Needed: the lid over a mower's display, opened with one finger and left outdoors all season. Yearly number: 3,000. Coordinates in mm: x from the centreline, y ahead of the drive axle, z above ground.

- Roof below it, in side view: straight lines through (y −200, z 202), (−118, 210), (−19, 320) and (95, 240), the middle corners rounded to 35 and 150. Across, it is cambered to a radius of 2,200.
- Hinge pins: 3 mm, along x at y 50, z 265, each between ears 19.7 apart centred on x ±50.
- The ears stand in recesses in the roof. Between them the floor lies at z 260; behind y 38 a pad rises to z 265.
- A stop button's surround, 59 wide, rises through the roof from y −15.5 forward, with a round rear end about y 14. It must stay free when the lid is shut.
- A trim strip borders the lid at x ±70.5. At the rear, within x ±31, its top lies 1 mm above the roof and carries the lid.
- The lid's magnet, 10 × 1 mm, meets one in the roof at y −132.5.
- A notch in the roof, 10 wide, 4 deep and open to the rear, begins at y −139.5 and lets a fingertip under the lid's rear edge.

ASA keeps its colour and toughness in sunlight, and moulding gives the curved skin with its hinges in one piece.

The underside follows the roof at 1 mm, so the shut lid rests on the trim strip at its rear tab. The skin is 2.2 mm thick, with six shallow pillows across it. A rib 1.5 mm wide runs round the underside up to the tab and narrows the gap to 0.3 mm. The sides stand at x ±69, which leaves at least 1.5 mm to the trim. A notch 62 mm wide with a round end passes the stop button's surround with the same room.

Two knuckles, 19 mm wide, fit between the ears. Solid, they would sink, so each is cored from below into three cells with 1.5 mm walls; slides draw the 3.2 mm pin holes. The tab has nine small ribs on top for the finger and a 1 mm deep seat for the magnet underneath.

CAD program (CadQuery, mm):

```python
"""Hatch."""

import math
import cadquery as cq


def both(half):
    """The corners of a symmetric outline, from those of its right half."""
    return [*half, *((-x, *rest) for x, *rest in reversed(half) if x)]


def rect(x0, x1, y0, y1, r=0):
    x0, x1 = sorted((x0, x1))
    return [(x0, y0, r), (x1, y0, r), (x1, y1, r), (x0, y1, r)]


def polar(r, angle):
    return r * math.cos(math.radians(angle)), r * math.sin(math.radians(angle))


HINGE_Y = 50
HINGE_Z = 265
REAR_ROOF = [(-200, 150), (-200, 202), (-118, 210, 35), (-19, 320, 150), (95, 240), (95, 150)]  # (y, z)
ROOF_Y, ROOF_Z, ROOF_R = 4, 121, 150  # centre and radius of its arch
CAMBER_R = 2200  # across the covers
GROOVE_X = 68
HINGE_X = 50
HINGE_PAD_Y = 38
CATCH_Y = -132.5
CATCH_D = 10
KEEPER_T = 1
HATCH_PLAN = both([(24, -141, 4), (30, -127.5, 4), (69, -117.5, 14), (69, 43, 2), (31, 43, 2), (31, -17, 30.9)])
HATCH_GAP, HATCH_T = 1, 2.2
PILLOW_ANGLES, PILLOW_R, PILLOW_RISE = (-48, -37, -26, -15, -4, 7), 48, 1.7
LUG_R, KNUCKLE_W, KNUCKLE_T, PIN_D = 3.5, 19, 1.5, 3
HATCH_RIM = (1.5, 0.7)  # width and height of the rib round its underside
ALONG_X = cq.Location(cq.Plane.named("YZ"))  # a sketch's x, y, z lie along y, z, x


def outline(corners, inset=0, z=0):
    """A closed line through the corners, each rounded to its radius, moved in by inset."""
    points = [cq.Vector(c[0], c[1], z) for c in corners]
    hand = math.copysign(1, sum(p.cross(q).z for p, q in zip(points, points[1:] + points[:1])))
    bends = []
    for k, p in enumerate(points):
        a, b = (p - points[k - 1]).normalized(), (points[(k + 1) % len(points)] - p).normalized()
        turn = math.atan2(a.cross(b).z, a.dot(b))
        corner = p + cq.Vector(-a.y - b.y, a.x + b.x, 0) * (hand * inset / (1 + a.dot(b)))
        r = corners[k][2] if len(corners[k]) > 2 else 0
        reach = r and max(r - inset * math.copysign(1, turn * hand), 0.4) * math.tan(abs(turn) / 2)
        bends.append((corner - a * reach, a, corner + b * reach))
    edges = []
    for (start, way, end), following in zip(bends, bends[1:] + bends[:1]):
        if (end - start).Length > 1e-6:
            edges.append(cq.Edge.makeTangentArc(start, way, end))
        edges.append(cq.Edge.makeLine(end, following[0]))
    return cq.Wire.assembleEdges(edges)


def prism(corners, z0, z1, draft=0, inset=0):
    """The outline extruded from z0 to z1; its sides lean in by the draft on the way."""
    if not draft:
        return cq.Solid.extrudeLinear(outline(corners, inset, z0), [], cq.Vector(0, 0, z1 - z0))
    lean = abs(z1 - z0) * math.tan(math.radians(draft))
    return cq.Solid.makeLoft([outline(corners, inset, z0), outline(corners, inset + lean, z1)], True)


def across(line):
    """A side view (y, z) swept across the mower on the covers' camber."""
    return cq.Solid.makeLoft(
        [line.moved(cq.Location((x, 0, -x * x / (2 * CAMBER_R))) * ALONG_X) for x in (-280, 0, 280)]
    )


def roof(inset=0):
    return across(outline(REAR_ROOF, inset))


def keeper_seat():
    """In the underside of the hatch's tab."""
    (y0, z0), (y1, z1, _) = REAR_ROOF[1:3]
    tilt = math.atan2(z1 - z0, y1 - y0)
    z = z0 + (CATCH_Y - y0) * math.tan(tilt) + HATCH_GAP / math.cos(tilt)
    return cq.Location((0, CATCH_Y, z), (1, 0, 0), math.degrees(tilt))


def hinge_pin_room(d):
    return (
        cq.Workplane("YZ", origin=(-GROOVE_X - 5, HINGE_Y, HINGE_Z))
        .circle(d / 2)
        .extrude(2 * (GROOVE_X + 5))
    )


crest = ROOF_R + HATCH_GAP + HATCH_T + PILLOW_RISE
apex = PILLOW_R / math.cos(math.radians(25))
pillow = [
    (-24, apex - 24 * math.tan(math.radians(25))),
    (24, apex - 24 * math.tan(math.radians(25))),
    (0, apex, PILLOW_R),
]
hatch = cq.Workplane(obj=roof(-HATCH_GAP - HATCH_T))

# Quilted pillows across it
for angle in PILLOW_ANGLES:
    up, along = polar(crest - PILLOW_R, angle)
    place = cq.Location((ROOF_Y + along, ROOF_Z + up, 0), (0, 0, 1), -angle)
    hatch = hatch.union(across(outline(pillow).moved(place)))
hatch = hatch.intersect(prism(HATCH_PLAN, 200, 280, 0.6))

# Grip ribs on the tab
rib_top = roof(-HATCH_GAP - HATCH_T - 1)
for x in range(-20, 21, 5):
    rib = prism(rect(x - 1.3, x + 1.3, -138, -127, 1), 207, 222, 1)
    hatch = hatch.union(rib.intersect(rib_top))
hatch = hatch.cut(roof(-HATCH_GAP))
keeper_r = (CATCH_D + 0.1) / 2
keeper_h = KEEPER_T + 1
keeper = cq.Solid.makeCone(
    keeper_r,
    keeper_r + keeper_h * math.tan(math.radians(7)),
    keeper_h,
    cq.Vector(0, 0, KEEPER_T),
    cq.Vector(0, 0, -1),
)
hatch = hatch.cut(keeper.moved(keeper_seat()))

# Rib round its underside, up to the tab
rim = (
    cq.Workplane(obj=prism(HATCH_PLAN, 200, 280, 0.6))
    .cut(prism(HATCH_PLAN, 199, 281, 0.6, HATCH_RIM[0]))
    .cut(prism(rect(-80, 80, -150, -122), 199, 281))
    .intersect(roof(-HATCH_GAP - 1).cut(roof(HATCH_RIM[1] - HATCH_GAP)))
)
hatch = hatch.union(rim)

# Boxed knuckles, each of three cells
lug = [
    (HINGE_PAD_Y + 1, HINGE_Z + 2.5),
    (HINGE_Y - 2, HINGE_Z - LUG_R, 3),
    (HINGE_Y + LUG_R, HINGE_Z - LUG_R, 3.4),
    (HINGE_Y + LUG_R, HINGE_Z + LUG_R, 3.4),
    (HINGE_PAD_Y + 1, HINGE_Z + LUG_R),
]
cell = (KNUCKLE_W - KNUCKLE_T) / 3
for x in (HINGE_X, -HINGE_X):
    hatch = hatch.union(prism(lug, x - KNUCKLE_W / 2, x + KNUCKLE_W / 2).moved(ALONG_X))
    for k in (-1, 0, 1):
        room = prism(rect((KNUCKLE_T - cell) / 2, (cell - KNUCKLE_T) / 2, -6.5, 1.9), 1.9, -LUG_R - 1, -1)
        hatch = hatch.cut(room.moved(cq.Location((x + k * cell, HINGE_Y, HINGE_Z))))
hatch = hatch.cut(hinge_pin_room(PIN_D + 0.2))

result = hatch
```
